- Carries the foot of an upright rail over a robot's drive wheel, where no post can stand.
- Datum: top face, midway between its two supports; y runs rearward.
- Supports: 16 mm round posts at y ±109, below, cut to suit. An M6 screw comes from above into each.
- A 5 mm chassis plate lies on top. Through it come the foot's four M8 bolts at x ±16, y −18 and −64, reaching 16 mm below the plate.
- The tyre rises to 34 mm below the datum face.
- Load at the bolts: 220 N down, with a fore-and-aft couple of 66 N m when someone pushes the rail's top.
- 100 a year.

This is a short beam with a bolted load off its middle. The bolts centre on y = −41 mm, 68 mm from one post and 150 mm from the other. At worst the couple gives 66 × 150/218 = 45 N m and the weight another 10 N m.

A flat aluminium bar of 50 x 15 mm, sawn to 236 mm, does it without milling. Across two M8 holes its section modulus is (50 − 16) × 15²/6 = 1,275 mm³, so the stress is about 44 MPa, without counting the plate above. That is far below the alloy's yield.

The thickness is there for the threads: 15 mm gives an M8 bolt nearly two diameters in aluminium, so no nuts are needed above the tyre. It leaves 19 mm to the tyre at its highest. The post holes are plain 6.6 mm, so one screw clamps plate, girder and post together.

The model, in build123d:

```python
"""Girder."""

import math
from build123d import *

SIDES = (-1, 1)
CLEAR = {3: 3.4, 4: 4.5, 5: 5.5, 6: 6.6, 8: 9}  # clearance holes
LEAN = 16.5
SIN, COS, TAN = (f(math.radians(LEAN)) for f in (math.sin, math.cos, math.tan))
RAIL_FLOOR_Y = -154  # where the rails' front face would meet the floor
FOOT_T = 4
FOOT_SPAN = (12, 85)
UPPER_Z = 204
UPPER_T = 5
GIRDER, GIRDER_AT, GIRDER_SPAN = (50, 236, 15), (196, 3), 218  # over each wheel: it carries a rail's foot on two posts
GIRDER_POSTS = [(GIRDER_AT[0], GIRDER_AT[1] + side * GIRDER_SPAN / 2) for side in SIDES]


def front(z, depth=0):
    """The y of a rail at height z, so deep behind its front face."""
    return RAIL_FLOOR_Y + z * TAN + depth / COS


def grid(pitch, centre=(0, 0)):
    """The four corners of a hole pattern."""
    return [(centre[0] + i * pitch[0] / 2, centre[1] + j * pitch[1] / 2) for i in SIDES for j in SIDES]


FOOT_Z = UPPER_Z + UPPER_T
FOOT_KNEE = FOOT_Z + 3 * FOOT_T
FOOT_BOLTS = grid((32, 46), (GIRDER_AT[0], front(FOOT_KNEE, sum(FOOT_SPAN) / 2)))
GIRDER_HOLES, GIRDER_TAPS = ([(x - GIRDER_AT[0], y - GIRDER_AT[1]) for x, y in places] for places in (GIRDER_POSTS, FOOT_BOLTS))
DOWN = (Align.CENTER, Align.CENTER, Align.MAX)

with BuildPart() as part:
    Box(*GIRDER, align=DOWN)
    for d, places in ((CLEAR[6], GIRDER_HOLES), (8, GIRDER_TAPS)):
        with Locations(*places):
            Hole(d / 2)

result = part.part
```
